The fork hangs from a rope wheel and carries a swivel, from which a patient's ankle is slung. All heights are from the wheel's axle.

- Wheel: 50 mm in diameter; with its spacers it is 22 mm wide on an M8 axle. The rope passes under it and reaches 27 mm below the axle.
- Swivel: on the centre line below. Its 8 mm shank has a 2.3 mm long shoulder that must turn freely in the fork; above that, an M6 stud with washer and nut stands 10 mm over the seat.
- Load: 250 N straight down.

The part swings close to the patient's legs and gets wiped down. Annual need: 40.

Wiping and the nearness of skin favour stainless 304, passivated, with no coating to chip. A strip cut by laser and formed to a U needs no weld. Its edges leave the laser square and could cut a leg that they brush, so the outer ones are rounded to 0.5 mm before the strip is bent and passivated.

The sides stand 22 mm apart to take the wheel's stack. The base's inner face lies 40 mm below the axle: 27 mm for the rope, 10 mm for the stud and 3 mm of air. Sheet of 2 mm leaves the swivel's shoulder 0.3 mm of play, and its hole is 8.3 mm.

The base is the weakest place. As a beam of 24 mm span it sees 250 × 24 / 4 = 1,500 N mm; across the hole, 25.7 mm of width gives 17 mm³, so 88 MPa. The base is 34 mm wide. The sides narrow to 16 mm above it and end in 20 mm round eyes with 8.5 mm holes. Fillets of 4 mm under the eyes let the rounding of the edges run on unbroken.

CAD program (build123d, mm):

```python
"""Block fork."""

import math
from build123d import *

CLEAR = {3: 3.4, 4: 4.5, 5: 5.5, 6: 6.6, 8: 8.5}  # holes for screws
THIN = 2
B608 = (8, 22, 7, 12.5)  # bore, outside, width, inner ring
SPACER_L = 7.5
STANDOFF = SPACER_L + B608[2] / 2  # from the inner face of the fork's side to the middle of the wheel
FORK_DROP = 42
FORK_W = 34
EDGE_R = 0.5  # of the outer edges, which may brush a leg; rounded before bending
LOW = (Align.CENTER, Align.CENTER, Align.MIN)
Z = Vector(0, 0, 1)


def holes(points, along, d, depth):
    """Holes from each point along a direction."""
    with Locations(*[Plane(p, z_dir=along) for p in points]):
        Cylinder(d / 2, depth, align=LOW, mode=Mode.SUBTRACT)


def tangents(circles):
    """The straights of a path round (x, y, radius) circles, which lie to its left if the radius is positive: (from, to, left)."""
    runs = []
    for (x0, y0, r0), (x1, y1, r1) in zip(circles, circles[1:]):
        heading = math.atan2(y1 - y0, x1 - x0) - math.asin((r1 - r0) / math.hypot(x1 - x0, y1 - y0))
        left = Vector(-math.sin(heading), math.cos(heading))
        runs.append((Vector(x0, y0) - left * r0, Vector(x1, y1) - left * r1, left))
    return runs


def track(runs, side=0):
    """The straights and the arcs between them, so far to their left."""
    return ([Edge.make_line(a + left * side, b + left * side) for a, b, left in runs] +
            [Edge.make_tangent_arc(b + left * side, b - a, c + after * side) for (a, b, left), (c, _, after) in zip(runs, runs[1:])])


def band(circles, t):
    """The section of a strip, t thick, whose middle runs round these circles; the first and last are its ends."""
    runs = tangents(circles)
    ends = [Edge.make_line(p + left * t / 2, p - left * t / 2) for p, left in (runs[0][::2], runs[-1][1:])]
    return Face(Wire.combine(track(runs, t / 2) + track(runs, -t / 2) + ends)[0])


def folded(corners, t):
    """The section of sheet whose middle runs through these corners."""
    points, circles = [Vector(c) for c in corners], []
    for a, b, c in zip(points, points[1:], points[2:]):
        back, on = (a - b).normalized(), (c - b).normalized()
        centre = b + (back + on).normalized() * (1.5 * t / math.sin(math.radians(back.get_angle(on) / 2)))
        circles.append((centre.X, centre.Y, math.copysign(1.5 * t, on.cross(back).Z)))
    return band([(*corners[0], 0), *circles, (*corners[-1], 0)], t)


side, base = STANDOFF + THIN / 2, THIN / 2 - FORK_DROP
with BuildPart() as fork:
    extrude(Plane.YZ * folded([(-side, 12), (-side, base), (side, base), (side, 12)], THIN), FORK_W / 2, both=True)
    with BuildSketch(Plane.XZ) as cheek:
        Polygon((-FORK_W / 2, -FORK_DROP), (FORK_W / 2, -FORK_DROP), (FORK_W / 2, -27), (8, -17), (8, 0), (-8, 0), (-8, -17), (-FORK_W / 2, -27), align=None)
        fillet([v for v in cheek.vertices() if -FORK_DROP < v.Y < 0], 4)
        Circle(10)
        fillet([v for v in cheek.vertices() if -10 < v.Y < -1], 4)  # under the eyes
        Circle(CLEAR[8] / 2, mode=Mode.SUBTRACT)
    extrude(amount=FORK_W, both=True, mode=Mode.INTERSECT)
    fillet(fork.edges().filter_by(Axis.Y).group_by(Axis.Z)[0], EDGE_R)  # from the base it runs on round the whole outside
    holes([(0, 0, -FORK_DROP)], Z, 8.3, THIN)

result = fork.part
```
